A floor scrubber's low front bumper is a 5 mm steel band, 52 mm high, that bends too easily when the nose is pushed against a rack. Design the piece that stiffens it from inside.

Datum: the middle of the bumper's front face; x across, y rearward.

- The band's outer face runs through (0, 0), (±111, 0) with a 500 mm radius, (±275, 41) with a 45 mm radius, and ends at (±275, 200), where it is welded to the frame.
- It has a 5 mm screw hole at x = 0, 14 mm above its lower edge.
- The drive wheel and its motor swing within 110 mm of (0, 200).
- A sensor looks out just above the band, so nothing may rise past its top edge.
- Push: 700 N rearward at the middle.
- Wet floor; hands can reach the edges.
- 300 a year.

Taken as a straight beam of 540 mm, the band sees 700 × 0.54 / 4 = 95 N m. Alone, less its screw hole, it would reach about 480 MPa, far past the 235 MPa yield of S235. It needs depth in the direction of the push.

A flat web 20 mm deep and 5 mm thick, welded along the band's lower edge, makes an angle section. An angle also bends a little out of the line of the push; with that counted, the stress comes down to about 147 MPa, still below yield. The web stays well below the sensor's view.

Laser cutting gives the curve directly, so nothing has to be rolled. The outer edge follows the band's inner face all the way to its ends at y = 200. At the nose the inner edge lies 25 mm behind the datum, 65 mm clear of the swinging drive. The cut edges are broken by 0.25 mm for hands, then the web is coated with the frame.

The part in build123d (millimetres):

```python
"""Bumper web. X and Y as in the brief; Z up from the band's lower edge."""

import math
from build123d import *

def both_sides(half):
    return [*half, *((-x, *rest) for x, *rest in reversed(half))]


EDGE_BREAK = 0.25  # on the long cut edges that a hand meets
HALF_WIDTH = 275
PLATE = 5
POST_Y, POST_RIB = 200, 20
NOSE = both_sides([(HALF_WIDTH, POST_Y), (HALF_WIDTH, 41, 45), (111, 0, 500)])
Z = Vector(0, 0, 1)


def plan(z=0):
    return Plane.XY.offset(z)


def outline(plane, corners):
    """A polygon; a third number at a corner is its radius."""
    with BuildSketch(plane) as sketch:
        Polygon(*(c[:2] for c in corners), align=None)
        for u, v, *radius in corners:
            if radius:
                fillet(sketch.vertices().sort_by_distance((u, v, 0))[0], radius[0])
    return sketch.sketch


def beside(path, distance):
    """The path of straights and radii that runs so far to the left of this one."""
    ways = [(Vector(b[:2]) - Vector(a[:2])).normalized() for a, b in zip(path, path[1:])]
    moved = []
    for (u, v, *radius), a, b in zip(path, [ways[0], *ways], [*ways, ways[-1]]):
        shift = Z.cross(a + b) * (distance / (1 + a.dot(b)))
        moved.append((u + shift.X, v + shift.Y, *(r - distance * math.copysign(1, a.cross(b).Z) for r in radius)))
    return moved


def strip(plane, path, thickness):
    """The section of bent sheet that lies to the left of path, or with a negative thickness to its right."""
    return outline(plane, [*path, *reversed(beside(path, thickness))])


def sharp_edges(solid):
    """The edges at which two faces meet at an angle."""
    faces = {}
    for face in solid.faces():
        for edge in face.edges():
            faces.setdefault(edge, []).append(face)
    return [e for e, f in faces.items() if len(f) == 2 and f[0].normal_at(e @ 0.5).get_angle(f[1].normal_at(e @ 0.5)) > 3]


def break_edges(part, size):
    """With size 0 the piece stays as the laser leaves it."""
    if size:
        chamfer(sharp_edges(part), size)


edge = EDGE_BREAK

with BuildPart() as p:
    extrude(strip(plan(), beside(NOSE, -PLATE), -POST_RIB), PLATE, dir=Z)
    break_edges(p.part, edge)

result = p.part
```
